A bellows inside a valve's moving armature cancels the gas force on the seat. This piece closes the bellows' lower end and holds it still against the magnet's pole.

All depths are below the pole's lower face, on the axis.

- The pole has a socket 3 mm in diameter and 1.5 mm deep.
- The bellows is stainless: 7.5 mm outside, 5 mm inside, lower end at 19.95 mm. The joint must be gas-tight.
- The bellows' upper collar has a 3.6 mm bore and slides 0.75 mm past this piece.
- The armature rises from below and must stop at 20.95 mm. It must not stick there magnetically.
- A closing spring, 3 mm in diameter and 10 mm long as fitted, stands on a stud in the armature at 22.6 mm and pushes up on this piece.
- Gas at 10 bar pushes it up with 31 N.
- Dry nitrogen; 1,500 a year.

Because the armature stops on it, the piece must not be magnetic. Stainless 316L meets that and welds to the bellows. It is turned in one piece, 22.45 mm long.

The foot is 7.5 mm in diameter and 1 mm thick; its underside is the stop. Above it a 4.97 mm cuff, 0.6 mm high, centres the bellows for a laser weld with 0.03 mm of play.

The closing spring would cost length if it stood below the foot, so it goes up inside. A pocket 3.2 mm in diameter and 8.35 mm deep gives it its 10 mm. The wall around it is 4.5 mm outside, 0.65 mm thick, and clears the bellows by 0.25 mm.

The rod above is 2.9 mm in diameter. It passes the collar with 0.35 mm all round and ends in the pole's socket with a chamfered tip. Under 31 N its stress is only 31/6.6 = 5 MPa.

The model, in FreeCAD:

```python
"""Balance piston. Its foot closes the bellows and its rod bears on the pole, so the inlet gas presses the armature down as the seat lifts it.

The origin is the middle of the foot's underside, 20.95 below the pole's lower face, and z points up to the pole.
SPRING_Z, BELLOWS_Z, PISTON_Z and POLE_FACE are heights above the armature's lower end with the valve shut."""

import FreeCAD as App
import Part
from FreeCAD import Vector

STROKE = 0.75
POPPET_STUD = 8
FLAT_T = 0.15
ARMATURE_L = 29
BELLOWS_D, BELLOWS_BORE, BELLOWS_L = 7.5, 5, 17
COLLAR_T = 1.5
COLLAR_SPIGOT = 0.6
PISTON_FOOT, THIMBLE_D, THIMBLE_L, ROD_D, ROD_SOCKET = 1, 4.5, 10, 3, 1.5
SPRING_L = 10
SPRING_POCKET = 3.2
SPRING_Z, BELLOWS_Z = POPPET_STUD - FLAT_T, ARMATURE_L - COLLAR_T - BELLOWS_L
PISTON_Z = BELLOWS_Z - PISTON_FOOT
WELD_PLAY = 0.03
POLE_FACE = ARMATURE_L + STROKE + 0.7  # iron never meets iron
PISTON_L = POLE_FACE + ROD_SOCKET - PISTON_Z


def half_section(*points):
    """The face that a turned piece is revolved from, given as (diameter, z) corners."""
    corners = [Vector(d / 2, 0, z) for d, z in points]
    return Part.Face(Part.makePolygon(corners + corners[:1]))


rod, cuff = ROD_D - 0.1, BELLOWS_BORE - WELD_PLAY
section = half_section((0, 0), (BELLOWS_D, 0), (BELLOWS_D, PISTON_FOOT), (cuff, PISTON_FOOT),
                       (cuff, PISTON_FOOT + COLLAR_SPIGOT), (THIMBLE_D, PISTON_FOOT + COLLAR_SPIGOT), (THIMBLE_D, THIMBLE_L),
                       (rod, THIMBLE_L + 1), (rod, PISTON_L - 0.5), (rod - 1, PISTON_L), (0, PISTON_L))
part = section.revolve(Vector(0, 0, 0), Vector(0, 0, 1), 360)
part = part.cut(Part.makeCylinder(SPRING_POCKET / 2, SPRING_Z + SPRING_L - PISTON_Z))

result = part
Part.show(result)
```
